An operator turns a valve's stem by 90° with this piece, needing 8 N m with no more than 120 N of hand force. From the stem's axis and the underside of the hub, with the open handle pointing to -Y: the stem is 10 mm with flats 5.5 mm apart facing ±X; a fixed post fills X -11 to -2 and Y 10 to 19 outside a radius of 11.6 mm, and must stop both ends of the turn, clockwise to shut. A latch sleeve, 21.3 × 4.1 mm inside and 12 mm long, must slide by its own weight on a 50° rise from Y -17.5 and lift 7.5 mm, with a 6 mm padlock shackle passing 18 mm up that rise. Tube nuts reach up to 3.5 mm below the hub, fingers must clear them, reach is limited to 105 mm, and 8,000 are made a year.

The latch wants a flat strip to slide on, so the whole lever is one strip of 304, 20 × 3 mm, blanked and bent with 4 mm inside radii.

The rise is 26 mm long, room for the sleeve and its lift, and carries the handle above the nuts. The handle runs on for 56 mm, falling 4°, and ends 90 mm from the stem. The grip on it spans 40 to 92 mm from the stem, so a hand round it pushes about 66 mm out and needs 8,000 / 66 = 121 N, just over the 120 N allowed. Before the lever is made, the handle must grow from 56 to 66 mm: it then ends 100 mm from the stem, still within reach, and a hand 71 mm out needs 8,000 / 71 = 113 N.

A notch at the hub leaves a tail whose edge at X -2 meets the post when open. When shut, the strip's own side meets it. The hub's corner would swing at 12.8 mm and strike the post, so a 6 mm radius brings it to 10.5 mm.

The slot is 5.6 mm across. Edge pressure on the flats reaches 229 MPa at 8 N m, right at yield, so the hub has no reserve. The padlock hole is 9 mm, and a 4.5 mm hole near the tip keys a grip.

The model, in CadQuery:

```python
"""Lever. Origin on the stem's axis, under the hub."""

import math

import cadquery as cq

POST_IN = 2
STEM_D = 10
STEM_FLATS = 5.5
STRIP_W, STRIP_T, BEND_R = 20, 3, 4
KNEE, SLOPE_LENGTH, HANDLE, TIP_R = 17.5, 26, 56, 9.5
SLOPE, FALL = 50, 4  # degrees: the lever rises from its knee, and the handle falls toward its tip
PADLOCK_D, PADLOCK_AT = 9, 18  # a shackle of 5 to 7 keeps the latch down
TAIL, HUB_BACK, HUB_R, TAIL_R, SLOT_PLAY = 17, 8, 6, 1.5, 0.1
KEY_D, KEY_AT = 4.5, 46  # the grip is keyed through this hole
ON_SLOPE = (
    cq.Location((0, -KNEE, STRIP_T / 2))
    * cq.Location((0, 0, 0), (0, 0, 1), 180)
    * cq.Location((0, 0, 0), (1, 0, 0), SLOPE)
)
ON_HANDLE = (
    ON_SLOPE
    * cq.Location((0, SLOPE_LENGTH, 0))
    * cq.Location((0, 0, 0), (1, 0, 0), -SLOPE - FALL)
)


def along(place, distance):
    """The point (y, z) at a distance along the slope or the handle."""
    return (place * cq.Location((0, distance, 0))).toTuple()[0][1:]


# from each corner to the ends of its bend
knee_bend = (BEND_R + STRIP_T / 2) * math.tan(math.radians(SLOPE / 2))
handle_bend = (BEND_R + STRIP_T / 2) * math.tan(math.radians((SLOPE + FALL) / 2))

path = (
    cq.Workplane("YZ")
    .moveTo(TAIL, STRIP_T / 2)
    .lineTo(-KNEE + knee_bend, STRIP_T / 2)
    .tangentArcPoint(along(ON_SLOPE, knee_bend), relative=False)
    .lineTo(*along(ON_SLOPE, SLOPE_LENGTH - handle_bend))
    .tangentArcPoint(along(ON_HANDLE, handle_bend), relative=False)
    .lineTo(*along(ON_HANDLE, HANDLE))
)
lever = (
    cq.Workplane("XZ", origin=(0, TAIL, STRIP_T / 2))
    .rect(STRIP_W, STRIP_T)
    .sweep(path)
    .faces("<Y")
    .edges("not |X")
    .fillet(TIP_R)
)

# the notch for the stop post
notch = (
    cq.Workplane("XY")
    .box(STRIP_W, STRIP_W, STRIP_T, centered=(True, True, False))
    .edges("|Z")
    .fillet(TAIL_R)
    .translate((-POST_IN - STRIP_W / 2, HUB_BACK + STRIP_W / 2, 0))
)
lever = lever.cut(notch)
lever = lever.edges("|Z").edges(">Y").fillet(TAIL_R)
lever = lever.edges("|Z").edges("<X").fillet(HUB_R)

# drives the stem's flats
slot = (
    cq.Workplane("XY")
    .circle((STEM_D + SLOT_PLAY) / 2)
    .extrude(STRIP_T)
    .intersect(
        cq.Workplane("XY").rect(STEM_FLATS + SLOT_PLAY, STRIP_W).extrude(STRIP_T)
    )
)
key_hole = (
    cq.Workplane(cq.Plane(ON_HANDLE * cq.Location((0, KEY_AT, 0))))
    .circle(KEY_D / 2)
    .extrude(STRIP_T / 2, both=True)
)
padlock_hole = (
    cq.Workplane(cq.Plane(ON_SLOPE * cq.Location((0, PADLOCK_AT, 0))))
    .circle(PADLOCK_D / 2)
    .extrude(STRIP_T / 2, both=True)
)

result = lever.cut(slot).cut(key_hole).cut(padlock_hole)
```
